When a steam iron is tilted, this ring keeps water from escaping through the tank's 9 mm access bore, in which the valve's stem slides 4 mm to and fro. Measured from the middle of its groove, the stem is 5 mm across for 1.5 mm each way, with shoulders of 7 mm on one side and 6.3 mm on the other, and the ring goes on over the smaller one. The head of water is under 100 mm, the drag should stay below 1 N because the return spring has little to spare, and 300,000 rings a year must stand hard tap water at 70 °C.

Low drag and a stretch over a 6.3 mm shoulder call for a soft rubber. I take silicone of 50 Shore A, compression moulded, which also stands the warm water.

The body is 3 mm long and fills the groove. Its bore is 4.6 mm as moulded, so it grips the 5 mm groove, and it stretches 37 % on its way over the shoulder.

A solid ring pressed into the bore would drag too much, so a thin lip does the sealing. It thins from 0.55 to 0.3 mm, is raked 30° and folds in the bore. It measures 9.4 mm as moulded and about 9.6 mm once the ring is stretched on, so it presses harder than its moulded size suggests; the drag has to be measured. The mould parts at the lip's free corner, which the bore does not touch, so flash stays off the sealing edge.

CAD program (FreeCAD, mm):

```python
"""Tank seal."""

import FreeCAD as App
import Part
from FreeCAD import Vector
from math import cos, radians, sin

SMALL_R = 0.3
SEAL_L = 3
SEAL_D = 6.8
LIP_D, LIP_ROOT_T, LIP_T, LIP_RAKE = 9.4, 0.55, 0.3, 30  # thin and raked, so that it folds in a tank bore of 9 mm
SEAL_BORE = 4.6  # as moulded; in its groove it is stretched


def polar(radius, angle):
    return Vector(radius * cos(radians(angle)), 0, radius * sin(radians(angle)))


out, across = polar(1, -LIP_RAKE), polar(1, -LIP_RAKE - 90)
edge = Vector(LIP_D / 2, 0, 0)  # seals in the tank's bore; the lip's free corner turns away from it
root = edge - out * ((LIP_D - SEAL_D) / 2 / out.x)

# the lip's underside, and the height at which it meets the body
heel, tip = root + across * LIP_ROOT_T, edge + across * LIP_T
under_z = heel.z + (tip.z - heel.z) * (SEAL_D / 2 - heel.x) / (tip.x - heel.x)

profile = Part.makePolygon(
    [
        Vector(SEAL_BORE / 2, 0, -SEAL_L / 2),
        Vector(SEAL_D / 2, 0, -SEAL_L / 2),
        Vector(SEAL_D / 2, 0, under_z),
        tip,
        edge,
        Vector(SEAL_D / 2, 0, root.z),
        Vector(SEAL_D / 2, 0, SEAL_L / 2),
        Vector(SEAL_BORE / 2, 0, SEAL_L / 2),
        Vector(SEAL_BORE / 2, 0, -SEAL_L / 2),
    ]
)
seal = Part.Face(profile).revolve(Vector(0, 0, 0), Vector(0, 0, 1), 360)

# both sides of the lip's root
r = SEAL_D / 2 + 0.1
box = App.BoundBox(-r, -r, under_z - 0.1, r, r, root.z + 0.1)
seal = seal.makeFillet(SMALL_R, [e for e in seal.Edges if box.isInside(e.BoundBox)])

result = seal
Part.show(result)
```
